On a drone's two rear arms the spray lance turns about the arm's tube, from hanging down to folded up. A ring on each side of the lance's holder limits that turn and keeps the holder in its place along the tube.

- Datum: the tube's axis; angles are measured from the stop pin's place when the lance hangs.
- Tube: carbon, 35 mm outside, 1.5 mm wall; it must not be drilled here.
- Holder: 43 mm in diameter round the tube, 26 mm long.
- Stop pin: 4 mm in diameter, parallel to the tube at a radius of 24.5 mm, standing 3 mm out of each end of the holder.
- Travel: 165° from the datum, one way only.
- A knock of 20 N on the lance, 230 mm from the axis, must not shift the stops.
- Spray and hosing; 800 a year.

A flat shape with two teeth is a laser job. I cut it from 3.04 mm 5052-H32 sheet, about as thick as the pin's 3 mm projection, and anodise it.

The tube may not be drilled, so the ring is bonded on. Its 35.2 mm bore leaves 0.1 mm all round for adhesive. The knock gives 20 x 0.23 = 4.6 N m, or 263 N at the tube's surface. Over one ring's 334 mm² of bond that is 0.8 MPa, even if the second ring takes nothing.

The ring's body is 44 mm across. That leaves 0.5 mm under the passing pin, and the holder's end face can run against it.

Two dogs, each 6 mm wide, reach out to a radius of 27.9 mm at their far corners, past the pin's centre. Their near faces stand 2 mm, the pin's radius, beyond the 0° and 165° lines, so the pin travels exactly 165° between them. The ring is flat and sits the same way round at both ends of the holder, so one part serves all four places.

The model, in build123d:

```python
"""Stop ring. Two dogs, between which the holder's pin swings from +x through -y."""

from build123d import *

TUBE_D = 35
LANCE_SWING = 165
STOP_PIN_R = 24.5
STOP_PIN_D = 4
STOP_RING_T = 3.04

with BuildPart() as ring:
    with BuildSketch():
        Circle(STOP_PIN_R - STOP_PIN_D / 2 - 0.5)
        for angle, way in ((0, 1), (-LANCE_SWING, -1)):
            with Locations(Rot(0, 0, angle) * Pos(STOP_PIN_R - 3, way * (STOP_PIN_D / 2 + 3))):
                RectangleRounded(11, 6, 1)
        Circle(TUBE_D / 2 + 0.1, mode=Mode.SUBTRACT)
    extrude(amount=STOP_RING_T)

result = ring.part
```
